This is the front end of a small servo motor: it bolts the motor to a machine and holds the front bearing. Measured back from the mounting face, with positions from the shaft axis (x to the right and y up, seen from behind), it needs an 80 j6 pilot standing 2.8 mm forward and holes for four M6 screws on a 100 mm circle, on the diagonals of a square no wider than 100 mm. A 17 x 40 x 12 bearing starts at 7.5 mm and carries 455 N radially; a 2 mm plate with four M3 x 12 screws evenly spaced on a 50 mm circle, the first 22.5 degrees off the horizontal, clamps its outer ring. An optional 47 x 7 shaft seal enters from the front. At 10 mm the tubular housing begins, with an 80.5 mm bore 8 mm deep and M4 threads at (-40, 24), (24, 40), (40, -24) and (-24, -40). Its end face is an 89.2 mm round with flats 88 mm apart, filled out at the screws by two crossed 88 x 56 mm rectangles; grooves in the flats are 1.5 mm deep. The joint must keep out dust. We need 20,000 a year.

Pilot, bearing seat and housing spigot must run true to each other, while the rest only has to be stiff. At 20,000 a year that suits an A380 die casting, turned on its fits.

The plate is 10 mm thick. Behind the pilot it is cored out to a 4.3 mm floor, and eight ribs tie the foot of the bearing hub to the rim that the spigot stands on. They end at 9 mm, 4.5 mm ahead of the bearing's middle, so the hub carries the 455 N that far forward to them, which bends it with less than 1 MPa. The corners are hollowed from behind, where the housing covers them.

Four notches, one to a side, sink the M4 heads below the mounting face and leave 3.8 mm under them. The 7 mm long spigot has a groove that squeezes a 1.5 mm O-ring to 1.25 mm.

The hub ends at 19.35 mm, so the bearing stands 0.15 mm proud and the plate clamps the ring, not the casting. The M3 holes are drilled clear for their first 4 mm: each screw stretches over about 6 mm and keeps its preload, with 5.9 mm of thread engaged.

The model, in build123d:

```python
"""Front flange."""

import functools
import math
from build123d import *

FLANGE = 89.4
FLANGE_T = 10
BOLT_CIRCLE, BOLT_HOLE = 100, 7
PILOT_D, PILOT_H = 80, 2.8
SEAL_D, SEAL_FLOOR_X = 47, 4.5  # seat for the optional 17 x 47 x 7 shaft seal
STOCK = 0.6  # left on castings where they are machined
DRAFT, CAST_FILLET = 1.5, 0.5
LEAD = 0.5  # lead-in chamfers
SPIGOT_PLAY = 0.04
PITCH = {2: 0.4, 2.5: 0.45, 3: 0.5, 4: 0.7, 5: 0.8}
CLEARANCE = {2: 2.4, 2.5: 2.9, 3: 3.4, 4: 4.5}
GLAND_W = 2
GLAND_DEPTH = 1.25
SIDE = 44  # half the width over the flats
RIB_OUT = 28
WALL_R = 44.6  # clears the 10 mm heads of the M6 mounting screws
FRONT_BORE = 80.5
SPIGOT_L = 7
TIE_OUT, TIE_IN = 40, 24
FRONT_TIES = [(-TIE_OUT, TIE_IN), (TIE_IN, TIE_OUT), (TIE_OUT, -TIE_IN), (-TIE_IN, -TIE_OUT)]
NOTCH_FLOOR_X, NOTCH_FROM, NOTCH_TO = 6.2, 14.5, 28.5
FRONT_BEARING = (17, 40, 12)
FRONT_BEARING_X = 7.5
FRONT_BEARING_END = FRONT_BEARING_X + FRONT_BEARING[2]
FRONT_HUB_X, FRONT_HOLE = FRONT_BEARING_END - 0.15, 33  # the outer ring stands proud, so that the retainer clamps the narrowest one too
RETAINER_CIRCLE, RETAINER_ANGLE, RETAINER_THREAD_DEPTH = 50, 22.5, 11
RETAINER_RELIEF = 4  # drilled clear ahead of the thread: each screw stretches over two diameters and keeps its preload
UP = (Align.CENTER, Align.CENTER, Align.MIN)
DOWN = (Align.CENTER, Align.CENTER, Align.MAX)


def polar(r, angle):
    return r * math.cos(math.radians(angle)), r * math.sin(math.radians(angle))


def turned(point, angle):
    c, s = polar(1, angle)
    return (point[0] * c - point[1] * s, point[0] * s + point[1] * c, *point[2:])


def slope(angle):
    return math.tan(math.radians(angle))


def outline(points, plane=Plane.XY):
    """A sketch through corners (x, y) or (x, y, radius)."""
    clockwise = sum(p[0] * q[1] - p[1] * q[0] for p, q in zip(points, points[1:] + points[:1])) < 0
    with BuildSketch(plane) as sketch:
        Polygon(*[p[:2] for p in (points[::-1] if clockwise else points)], align=None)
        for x, y, *radius in points:
            if radius:
                fillet(sketch.vertices().sort_by_distance((x, y, 0))[0], radius[0])
    return sketch.sketch


def section(points):
    """A half section (r, z), to revolve about z."""
    return outline(points, Plane.XZ)


def rounded_end(core, end):
    """A die's core with its lowest (0) or highest (-1) edges rounded."""
    return core.fillet(CAST_FILLET, core.edges().group_by(Axis.Z)[end])


def tap_drill(d):
    return d - PITCH[d]


def drill_depth(d, thread_depth):
    return thread_depth + 3 * PITCH[d]


def tapped(d, depth):
    """The room of a blind tapped hole, from z = 0 down."""
    core, bottom = tap_drill(d) / 2, drill_depth(d, depth)
    with BuildPart() as part:
        revolve(section([(0, 0), (d / 2, 0), (d / 2, -depth), (core, -depth), (core, -bottom), (0, -bottom - core * slope(20))]), Axis.Z)
    return part.part


def spigot(bore, way, face):
    """From the tip of a spigot to the face that it stands on, with its O-ring groove."""
    r, tip, groove = (bore - SPIGOT_PLAY) / 2, face + way * SPIGOT_L, face + way * SPIGOT_L / 2
    lead_in = [(r - LEAD, tip), (r, tip - way * 2 * LEAD)]
    root, near, far = bore / 2 - GLAND_DEPTH, groove + way * GLAND_W / 2, groove - way * GLAND_W / 2
    return lead_in + [(r, near), (root, near), (root, far), (r, far), (r, face)]


RETAINER_SCREWS = [polar(RETAINER_CIRCLE / 2, RETAINER_ANGLE + 90 * k) for k in range(4)]
BOLTS = [polar(BOLT_CIRCLE / 2, 45 + 90 * k) for k in range(4)]


def flange_pockets():
    """Cores that lighten the plate's corners from behind; the housing covers them."""
    with BuildPart() as part:
        with BuildSketch(Plane.XY.offset(FLANGE_T + STOCK), mode=Mode.PRIVATE) as pocket:
            Circle(WALL_R - 0.6)
            Rectangle(2 * SIDE - 3.6, 2 * RIB_OUT - 2.4)
            Circle(FRONT_BORE / 2 + 1.2, mode=Mode.SUBTRACT)
            Polygon((0, 0), polar(FLANGE, 22), polar(FLANGE, 47), align=None, mode=Mode.INTERSECT)
            fillet(pocket.vertices(), 1)
        with PolarLocations(0, 4):
            add(rounded_end(extrude(pocket.sketch, amount=-8, taper=2, mode=Mode.PRIVATE), 0))
    return part.part


def bolt_cores():
    with BuildPart() as part:
        with Locations(*[(x, y, -STOCK) for x, y in BOLTS]):
            Cone(BOLT_HOLE / 2 - 0.8, BOLT_HOLE / 2 - 0.25, FLANGE_T + 2 * STOCK, align=UP)
    return part.part


def retainer_bosses(foot, top):
    """They stand against the bearing hub, clear of the seal's seat."""
    with BuildPart() as part:
        with Locations(*[(x, y, foot) for x, y in RETAINER_SCREWS]):
            Cone(4, 3.3, top - foot, align=UP)
        Cylinder(SEAL_D / 2 - 0.2, top, align=UP, mode=Mode.SUBTRACT)
    return part.part


@functools.cache
def front_flange_casting():
    front, back, tip, hub = -STOCK, FLANGE_T + STOCK, FLANGE_T + SPIGOT_L + STOCK, FRONT_HUB_X + STOCK
    nose, floor = -PILOT_H - STOCK, 1.5
    seal, seat, hole = SEAL_D / 2, FRONT_BEARING[1] / 2, FRONT_HOLE / 2
    with BuildPart() as part:
        with BuildSketch(Plane.XY.offset(back)):
            RectangleRounded(FLANGE, FLANGE, FLANGE / 2 - BOLTS[0][0])
        extrude(amount=front - back, taper=DRAFT)
        Cylinder(38.5, 2 * hub, mode=Mode.SUBTRACT)
        # pilot, spigot and bearing hub, cored out between them
        revolve(section([
            (seal - 0.3, nose), (PILOT_D / 2 + 0.3, nose), (PILOT_D / 2 + 0.45, front), (FRONT_BORE / 2 + 0.7, back), (FRONT_BORE / 2 + 0.4, tip),
            (37.7, tip), (37.2, floor, 1.5), (26.8, floor, 1.5), (23.8, hub), (seat - 0.25, hub), (seat - 0.9, FRONT_BEARING_X + STOCK, 0.5),
            (hole - 0.4, FRONT_BEARING_X + STOCK), (hole - 0.6, (FRONT_BEARING_X + SEAL_FLOOR_X) / 2), (hole - 0.4, SEAL_FLOOR_X - STOCK), (seal - 0.75, SEAL_FLOOR_X - STOCK, 0.8),
        ]), Axis.Z)
        with BuildSketch(Plane.XY.offset(floor - 1)):
            with PolarLocations(31.5, 8, RETAINER_ANGLE):
                Rectangle(14, 3.4)
        extrude(amount=FLANGE_T - floor, taper=3)
        fillet(part.edges(Select.NEW).filter_by_position(Axis.Z, floor - 0.1, FLANGE_T - 2), 0.8)
        add(retainer_bosses(floor - 0.5, hub))
        # screw notches, one to a side
        notch = [(48, NOTCH_TO), (35.5, NOTCH_TO, 2), (35.5, TIE_IN - 2, 3), (39.5, NOTCH_FROM, 1.5), (48, NOTCH_FROM)]
        for k in range(4):
            place = [turned((-x, y, *r), 90 * k) for x, y, *r in notch]
            core = extrude(outline(place, Plane.XY.offset(NOTCH_FLOOR_X)), amount=front - NOTCH_FLOOR_X, taper=-2, mode=Mode.PRIVATE)
            add(rounded_end(core, -1), mode=Mode.SUBTRACT)
        add([flange_pockets(), bolt_cores()], mode=Mode.SUBTRACT)
    return part.part


seal, seat, hole = SEAL_D / 2, FRONT_BEARING[1] / 2, FRONT_HOLE / 2
with BuildPart() as part:
    add(front_flange_casting())
    revolve(section([
        (hole, SEAL_FLOOR_X), (seal, SEAL_FLOOR_X), (seal, LEAD - PILOT_H), (seal + LEAD, -PILOT_H),
        (PILOT_D / 2 - LEAD, -PILOT_H), (PILOT_D / 2, LEAD - PILOT_H), (PILOT_D / 2, 0), (FLANGE, 0), (FLANGE, FLANGE_T),
        *reversed(spigot(FRONT_BORE, 1, FLANGE_T)), (30, FLANGE_T + SPIGOT_L), (30, FRONT_HUB_X), (seat + LEAD, FRONT_HUB_X), (seat, FRONT_HUB_X - LEAD),
        (seat, FRONT_BEARING_X), (hole, FRONT_BEARING_X),
    ]), Axis.Z, mode=Mode.INTERSECT)
    with Locations(*BOLTS):
        Hole(BOLT_HOLE / 2)
    with Locations(*[(x, y, FLANGE_T) for x, y in FRONT_TIES]):
        Cylinder(CLEARANCE[4] / 2, FLANGE_T - NOTCH_FLOOR_X, align=DOWN, mode=Mode.SUBTRACT)
    with Locations(*[(x, y, FRONT_HUB_X) for x, y in RETAINER_SCREWS]):
        add(tapped(3, RETAINER_THREAD_DEPTH), mode=Mode.SUBTRACT)
        Cylinder(CLEARANCE[3] / 2, RETAINER_RELIEF, align=DOWN, mode=Mode.SUBTRACT)

result = part.part
```
